A narrow pipe duct at the front of a gas cabinet is closed by a cover of about 2 kg, which needs something to be screwed to at 1,475 and 2,238 mm above the floor. At each height a strap spans the 148.3 mm between a corner post and a thin plate upright, which carries a 7 kg door and must be steadied sideways against about 18 N. The cover is 1.5 mm thick and flush with the cabinet's front, and M4 x 8 screws pass it in a pattern 106 mm wide and 24 mm high, centred on the strap; at the lower strap they also pass the 1.5 mm back of a document pocket. Gas lines run 85 mm behind the front, and 300 straps are needed a year.

Each strap is a screw seat and a brace in one. I laser cut it from 4.76 mm steel plate, tap it, weld it between post and upright, and powder coat it with the frame.

It stands 1.52 mm behind the cabinet's front, so that the cover comes flush. Its back is then only 6.3 mm deep, far from the gas lines.

The thickness gives M4 nearly seven turns of thread. An 8 mm screw fills them all at both heights: 6.5 mm is left behind the cover alone, and 5.0 mm behind cover and pocket.

At 50 mm high, the strap leaves 13 mm from each thread's centre to the edge, and it has a long weld at each end. The 18 N from the door acts along the strap, over (50 - 2 x 4) x 4.76 = 200 mm² beside the threads, so the stress is below 0.1 MPa.

The hole pattern is the same at both heights, so one piece serves twice.

The part in CadQuery (millimetres):

```python
"""Duct strap. The origin is its lower left front corner: 1.52 mm behind the cabinet's front, and 25 mm below the height at which the strap is centred."""

import cadquery as cq

SKIN = 1.52
PLATE_5 = 4.76
WIDTH = 1500
X0 = -WIDTH / 2
GAS_POST_W = 25.4
GAS_OPENING_X0 = X0 + SKIN + GAS_POST_W
GAS_MULLION_X0 = -570 - PLATE_5
DUCT_STRAP = (GAS_MULLION_X0 - GAS_OPENING_X0, PLATE_5, 50)
DUCT_SCREW_M = 4

result = (
    cq.Workplane("XY")
    .box(*DUCT_STRAP, centered=False)
    .faces("<Y")
    .workplane(centerOption="CenterOfBoundBox")
    .rarray(106, 24, 2, 2)
    .hole(DUCT_SCREW_M)
)
```
